The work table of a wire-cutting machine slides on two oiled steel rails, one V-shaped and one flat, and this part is the sliding surface between the table and the flat one. The rail is 50 wide and 1000 long. The table's runner above it is 62 wide and 850 long, and can be machined back to suit. From mid-stroke the table moves 275 each way, in steps as small as 0.001 mm, so it must creep without sticking. Oil wells up from one groove across the rail, 130 from the rail's middle. With 400 kg of work right over this rail and half of a table estimated at 210 kg, it carries (400 + 105) x 9.81 = 5.0 kN. Felt wipers keep out most of the grit. One is needed per machine, 200 a year.

Creeping in steps of a micrometre rules out iron on steel, which sticks and then jumps. A PTFE slideway liner has nearly the same friction at rest as when sliding. It is cut from 1.5 tape, glued to the runner with epoxy and scraped to 1.4, so the fitters set the final contact by hand and no tool is needed.

The strip is as wide as the rail and as long as the runner, 50 x 850. At the end of the stroke 200 of it hangs off the rail. The remaining 650 carries 5000 / (650 x 50) = 0.15 MPa on average and about 0.3 MPa at the rail's end if the work sits midway along the table, which is light for this material.

Four slots, 4 x 40, cross the strip 170 apart. Three of them pass over the rail's oil groove during a full stroke and carry oil along the way. They stop 5 short of each edge, so the oil doesn't run straight out and the strip stays in one piece.

The model, in FreeCAD:

```python
"""Y flat liner."""

import FreeCAD as App
import Part
from FreeCAD import Vector

RAIL_W = 50
LINER_T = 1.4
TABLE_W = 850
OIL_GROOVE = (4, 40, 1.5)


def row(count, pitch, middle=0):
    return [middle + (k - (count - 1) / 2) * pitch for k in range(count)]


def oil_groove(x, height):
    """Across a way that lies along x."""
    width, length, _ = OIL_GROOVE
    r = width / 2
    y = length / 2 - r
    outline = Part.Wire([
        Part.LineSegment(Vector(x + r, -y, 0), Vector(x + r, y, 0)).toShape(),
        Part.Arc(Vector(x + r, y, 0), Vector(x, y + r, 0), Vector(x - r, y, 0)).toShape(),
        Part.LineSegment(Vector(x - r, y, 0), Vector(x - r, -y, 0)).toShape(),
        Part.Arc(Vector(x - r, -y, 0), Vector(x, -y - r, 0), Vector(x + r, -y, 0)).toShape(),
    ])
    return Part.Face(outline).extrude(Vector(0, 0, height))


length = TABLE_W
width = RAIL_W
t = LINER_T

strip = Part.makeBox(length, width, t, Vector(-length / 2, -width / 2, 0))
corners = [e for e in strip.Edges if e.BoundBox.ZLength > t / 2]
strip = strip.makeFillet(2, corners)
strip = strip.cut([oil_groove(x, t) for x in row(4, length / 5)])

result = strip
Part.show(result)
```
